The side guard over a robot's track is a flat 3 mm aluminium sheet, too limp at its edge and with nothing to hang it by. Design the piece that stiffens the upper edge and carries the guard. There is one guard on each side of the robot, 200 a year in all.

- Guard outline: 1,330 mm long over its rounded upper corners. Their radius is 60 mm, and below them the ends slope back inward at 48° to the top edge. At 160 mm below the top the sheet is creased.
- Support posts, 20 mm square, have tops 3 mm below the guard's upper edge. Each has a vertical M6 thread 10 mm behind the sheet's rear face.
- From the guard's middle, the posts stand at −310, 0 and 370 mm on one side of the robot, and mirrored on the other.
- The moving track passes 24 mm behind the sheet.
- The guard weighs about 2 kg; bumps reach 5 g.
- Mud, water and knocks.

A strip standing square to the sheet along its edge turns a limp plate into an angle section. I make it 19 mm deep, which leaves 5 mm to the track, and 3 mm thick in the guard's own alloy, 5052-H32, so that the two weld well and bend without cracking.

The strip follows the outline just inside the upper edge. Its ends are rolled round the corners, through 132° at an inside radius of 57 mm, and run down the slopes to 156 mm, just above the crease. The corners are stiffened as well.

Its underside rests on the posts. Five 6.6 mm holes lie at 0, ±310 and ±370 mm, 10 mm behind the sheet. Each guard uses three of them, so one rim serves both sides of the robot. At 5 g the guard loads the three screws with about 100 N in all. The flat strip is laser cut, holes included, then rolled.

The part in CadQuery (millimetres):

```python
"""Guard rim. x runs along the guard from its middle and y down from its upper edge; z = 0 is the sheet's outer face, and the rim starts at its rear face, z = -3."""

from math import cos, radians, sin, tan
import cadquery as cq

CLEAR = {3: 3.4, 4: 4.5, 5: 5.5, 6: 6.6, 8: 9, 10: 11, 12: 13.5}  # ISO 273 medium
GUARD_T = 3
GUARD_RIM = 19
GUARD_L = 1330
GUARD_R = 60
GUARD_RAKE = 48
GUARD_CREASE = 160
POSTS = (-310, 0, 370)

GUARD_CORNER = GUARD_L / 2 - GUARD_R + GUARD_R / tan(radians(GUARD_RAKE / 2))


def guard_edge(drop):
    return GUARD_CORNER - drop / tan(radians(GUARD_RAKE))


drop = GUARD_CREASE - 4
edge = guard_edge(drop)
bend_x = GUARD_L / 2 - GUARD_R  # centre of the bend, at y = GUARD_R
inside_r = GUARD_R - GUARD_T
nx, ny = sin(radians(GUARD_RAKE)), cos(radians(GUARD_RAKE))  # outward normal of the raked leg

rim = (
    cq.Workplane("XY")
    .workplane(offset=-GUARD_T)
    .moveTo(0, 0)
    .lineTo(bend_x, 0)
    .threePointArc((bend_x + GUARD_R, GUARD_R), (bend_x + GUARD_R * nx, GUARD_R + GUARD_R * ny))
    .lineTo(edge, drop)
    .lineTo(edge - GUARD_T * nx, drop - GUARD_T * ny)
    .lineTo(bend_x + inside_r * nx, GUARD_R + inside_r * ny)
    .threePointArc((bend_x + inside_r, GUARD_R), (bend_x, GUARD_T))
    .lineTo(0, GUARD_T)
    .close()
    .extrude(-GUARD_RIM)
    .mirror("YZ", union=True)
)

holes = (
    cq.Workplane("XZ")
    .pushPoints(sorted({(s * u, -GUARD_T - 10) for u in POSTS for s in (-1, 1)}))
    .circle(CLEAR[6] / 2)
    .extrude(-GUARD_T)
)

result = rim.cut(holes)
```
